Two small bearing blocks in each instrument hold a pair of ball bearings in an open-ended bore. Something has to close that end and keep the outer rings in.

- The block's end face is 30 x 54 mm; the bore is in its middle, 22 mm across. The bearing's outer ring ends flush with the face.
- Two M5 screws with 10 mm washers pass the block from this side, 20 mm each way from the bore's centre along the long side.
- The block and this part slide together up to 2 mm each way across those screws, to tension a belt.
- A nut 15 mm across its corners turns in the opening.
- If someone lifts the instrument by its top, the bearings push outward with 150 N.
- 500 a year.

The cap must overlap the outer ring yet clear the turning nut. An 18.5 mm hole does both: it covers 1.75 mm of the ring all round and leaves 1.75 mm at the nut's corners.

It is a flat blank, laser-cut from 2 mm 5052-H32. Its weakest section runs through the hole, where 11.5 mm of width is left. At 150 N each half carries 75 N with a lever of about 13.6 mm, so 1,020 N mm on a section modulus of 7.7 mm³ gives 133 MPa. That is below the alloy's yield of about 190 MPa, for a load that comes only with rough handling.

The outline repeats the block's 30 x 54 mm. The screw holes are slots of 9.5 x 6.5 mm, so the cap moves with the block during tensioning, and the washers bridge them.

The model, in CadQuery:

```python
"""Block cap."""

import cadquery as cq

BLOCK_W = 30
BLOCK_L = 54
BLOCK_BOLTS = 40
CAP_T = 2
CLEAR = {2: 2.4, 2.5: 2.9, 3: 3.4, 4: 4.5, 5: 5.5, 6: 6.6}
BLOCK_THROAT = 18.5

result = (
    cq.Workplane("XY")
    .box(BLOCK_W, BLOCK_L, CAP_T, centered=(True, True, False))
    .edges("|Z")
    .fillet(5)
    .faces(">Z")
    .workplane(origin=(0, 0, CAP_T))
    .hole(BLOCK_THROAT)
    .faces(">Z")
    .workplane(origin=(0, 0, CAP_T))
    .pushPoints([(0, -BLOCK_BOLTS / 2), (0, BLOCK_BOLTS / 2)])  # slots to tension the belt
    .slot2D(CLEAR[5] + 4, CLEAR[5] + 1)
    .cutThruAll()
)
```
